A shuttle cylinder lies along a machine deck and needs a support at each end; one part must serve both. The cylinder is ISO 15552, 32 mm bore: end caps 47 square, M6 threads on a 32.5 square, and at the rod end a 30 mm spigot, 10 long, with the rod passing through.

Datum is the deck's top face under the cylinder's axis. The axis is 28 up. A slide passes overhead at 56 and must not touch. To each side 50 is free. The deck is 20 thick and has 6.6 mm holes 28 either side of the axis and 6 beyond each end cap's face, reached from below only.

The cylinder pushes with 482 N and pulls with 415 N; assume that one support takes it all. Dry hall, eight pieces a year.

An upright plate, 70 wide, 52 high and 12 thick, covers the 47 mm end cap and leaves 4 under the slide.

A 30 mm bore right through it takes the spigot and lets the rod pass; at the other end it is simply a hole, so one part serves both. The 12 mm thickness is more than the spigot's 10, so nothing stands proud. Four 6.6 mm holes on the 32.5 square take the cap's screws.

As the deck is open only from below, the lower edge has two M6 threads, 14 deep, at 28 each side. They leave 3 of metal on either face.

At the deck the bending is 482 x 28 = 13.5 N·m, over 64 x 12²/6 = 1,536 mm³, as the corners are rounded by 3: 9 MPa. That is light work for 6061. The part is milled from a block, bored for the spigot, and anodised with the bore plugged to keep its size.

The part in build123d (millimetres):

```python
"""Cylinder foot. Mates with the end cap of an ISO 15552 cylinder of 32 mm bore.
Drawn lying flat: y runs up from the deck's top face, z along the cylinder."""

import math
from build123d import *

UP = (0, 0, 1)
RIGHT = (1, 0, 0)
BACK = (0, 1, 0)
FRONT = (0, -1, 0)
SIDES = (-1, 1)
PITCH = {3: 0.5, 4: 0.7, 5: 0.8, 6: 1, 8: 1.25, 10: 1.5, 16: 2}
CLEAR = {3: 3.4, 4: 4.5, 5: 5.5, 6: 6.6, 8: 9, 10: 11}
LEAD_IN = 0.8
SHUTTLE_STROKE, SHUTTLE_PICK = 300, 75  # the cylinder's stroke, and a halt on its way; the foot's shape uses neither
SHUTTLE_CYLINDER = dict(bore=32, square=47, rod=12, thread=10, fine=1.25, spigot=30, bolts=32.5, screw=6, cap=26, piston=42, lock=0, nose=26, stroke=SHUTTLE_STROKE, halts=[SHUTTLE_PICK])
SHUTTLE_AXIS_H = 28
CYLINDER_FOOT, CYLINDER_FOOT_BOLT = (70, 52, 12), 28


def at(origin, z=UP, x=None):
    """A place whose z axis points along z."""
    return Location(Plane(origin, x_dir=x or (BACK if abs(Vector(z).X) > 0.9 else RIGHT), z_dir=z))


def level(points, z):
    return [(x, y, z) for x, y in points]


def square(pitch):
    return [(s * pitch / 2, t * pitch / 2) for s in SIDES for t in SIDES]


def about(centres, points):
    return [(cx + x, cy + y) for cx, cy in centres for x, y in points]


def boss(points, way, d, height, mode=Mode.ADD):
    with Locations(*[at(p, way) for p in points]):
        Cylinder(d / 2, height, align=(Align.CENTER, Align.CENTER, Align.MIN), mode=mode)


def holes(points, face, d, depth):
    """Holes that go in at points, on a face that looks along `face`."""
    boss(points, -Vector(face), d, depth, Mode.SUBTRACT)


def seats(points, face, d, depth):
    """Bores that locate something, with a lead-in."""
    holes(points, face, d, depth)
    with Locations(*[at(p, -Vector(face)) for p in points]):
        Cone(d / 2 + LEAD_IN, d / 2, LEAD_IN, align=(Align.CENTER, Align.CENTER, Align.MIN), mode=Mode.SUBTRACT)


def drilled(points, face, d, depth):
    """Blind holes that end in the drill's point."""
    holes(points, face, d, depth)
    with Locations(*[at(Vector(p) - Vector(face) * depth, -Vector(face)) for p in points]):
        Cone(d / 2, 0, d / 2 / math.tan(math.radians(59)), align=(Align.CENTER, Align.CENTER, Align.MIN), mode=Mode.SUBTRACT)


def tapped(points, face, m, depth):
    """Blind threads: the tap drill goes three pitches deeper."""
    holes(points, face, m, depth)
    drilled(points, face, round(m - PITCH[m] + 0.01, 1), depth + 3 * PITCH[m])


def slab(size, radius=0, centre=(0, 0)):
    with BuildSketch() as outline:
        with Locations(centre):
            RectangleRounded(size[0], size[1], radius) if radius else Rectangle(size[0], size[1])
    return outline.sketch


def standing(size, radius=3):
    """The outline of a plate that stands on its edge at y = 0."""
    return slab(size, radius, (0, size[1] / 2))


t, axis = CYLINDER_FOOT[2], [(0, SHUTTLE_AXIS_H)]
with BuildPart() as p:
    extrude(standing(CYLINDER_FOOT), t)
    seats(level(axis, t), UP, SHUTTLE_CYLINDER["spigot"], t)
    holes(level(about(axis, square(SHUTTLE_CYLINDER["bolts"])), t), UP, CLEAR[6], t)
    tapped([(s * CYLINDER_FOOT_BOLT, 0, t / 2) for s in SIDES], FRONT, 6, 14)

result = p.part
```
